- Transmits force from a hydraulic piston to an eye. Datum z = 0 is the face that the piston seats against; the eye lies at +z.
- Eye: S355 ring with its outer surface at z = 319 and a socket there, 10 mm across and 3 mm deep.
- Piston: 22 H7 recess from z = 0 to 8, holding an O-ring; 16 mm bore from z = 0 to -18.
- Lock nut: M16 x 1.5, 19.1 mm high, against the piston at z = -18, tightened to 110 Nm.
- Stop: this part's end lands on a flat steel floor at z = -41.
- Guide rings and seals for a 22 f7 rod slide along it.
- Push 23.6 kN, pull 15.7 kN; in surges 35.3 and 23.6 kN. Pins up to 711 mm apart.
- Grit and rain; the shop can't plate.
- 2,000 a year.

Since the shop can't plate, I buy C45 bar already chromed and polished to 22 f7, and turn only its ends. As a pinned column over 711 mm, a 22 mm section buckles at 46 kN, above the 35.3 kN surge.

The piston end steps down to a 15.95 mm seat, then to M16 x 1.5. A round relief of 2 mm radius separates them and leaves 13.7 mm of core. The thread starts at z = -16, inside the piston, so the nut can clamp fully. A 15 degree lead-in, 2 mm long, eases the O-ring onto the full diameter. The end face has 147 mm², so landing on the stop gives 107 MPa, or 160 MPa in a surge.

At the eye, a 9.9 mm pilot fits the socket, and a 45 degree bevel leaves 303 mm² for weld: 78 MPa in a surge pull. C45 needs preheating for that weld.

The part in CadQuery (millimetres):

```python
"""Rod. z = 0 is the piston's shoulder."""

from math import radians, tan
import cadquery as cq

EXTENDED = 32  # how far the rod stands out from closed
SEAM_AT = 52
EYE_AT = 466
EDGE = 0.5  # broken edges
SLIP, PLAY = 0.05, 0.1  # of spigots and rings, and of pilots
RELIEF_UNDER = 2.3
LEAD_L, LEAD_ANGLE = 2, 15  # lead-ins that a seal passes
EYE_SOCKET_D, EYE_SOCKET_L = 10, 3
SPIGOT_L = 10
POCKET_DEPTH = 8
PISTON_L = 26
RECESS_L = 8  # bored H7 for the rod's full f7 diameter (0.02 to 0.06 of play); the O-ring never meets the thread
ROD_D = 22
STUD_D, STUD_L, STUD_SEAT_L = 16, 41, 14  # piston seat, and an M16 x 1.5 thread that starts inside the piston
STUD_RELIEF_R = 2  # round relief between them
EYE_D = 40
CAP_L = SEAM_AT + SPIGOT_L
CLOSED_AT = CAP_L - POCKET_DEPTH + STUD_L + RECESS_L - PISTON_L
PISTON_AT = CLOSED_AT + EXTENDED
SHOULDER_AT = PISTON_AT + PISTON_L - RECESS_L
ROD_L = EYE_AT - EYE_D / 2 - SHOULDER_AT
LEAD_DROP = 2 * LEAD_L * tan(radians(LEAD_ANGLE))
ROD_PILOT = EYE_SOCKET_D - PLAY
ROD_BEVEL = (ROD_D - ROD_PILOT) / 2

# half section of (diameter, z) points
section = [
    (0, -STUD_L),
    (STUD_D, -STUD_L),
    (STUD_D, -STUD_SEAT_L),
    (STUD_D - SLIP, -STUD_SEAT_L),
    (STUD_D - SLIP, 0),
    (ROD_D - LEAD_DROP, 0),
    (ROD_D, LEAD_L),
    (ROD_D, ROD_L - ROD_BEVEL),
    (ROD_PILOT, ROD_L),
    (ROD_PILOT, ROD_L + EYE_SOCKET_L),
    (0, ROD_L + EYE_SOCKET_L),
]

relief = (
    cq.Workplane("XZ")
    .moveTo((STUD_D - RELIEF_UNDER) / 2 + STUD_RELIEF_R, -STUD_SEAT_L)
    .circle(STUD_RELIEF_R)
    .revolve(360, (0, 0, 0), (0, 1, 0))
)

rod = (
    cq.Workplane("XZ")
    .polyline([(d / 2, z) for d, z in section])
    .close()
    .revolve(360, (0, 0, 0), (0, 1, 0))
    .cut(relief)
    .faces("<Z").edges().chamfer(RELIEF_UNDER / 2)
    .faces(">Z").edges().chamfer(EDGE)
)

result = rod
```
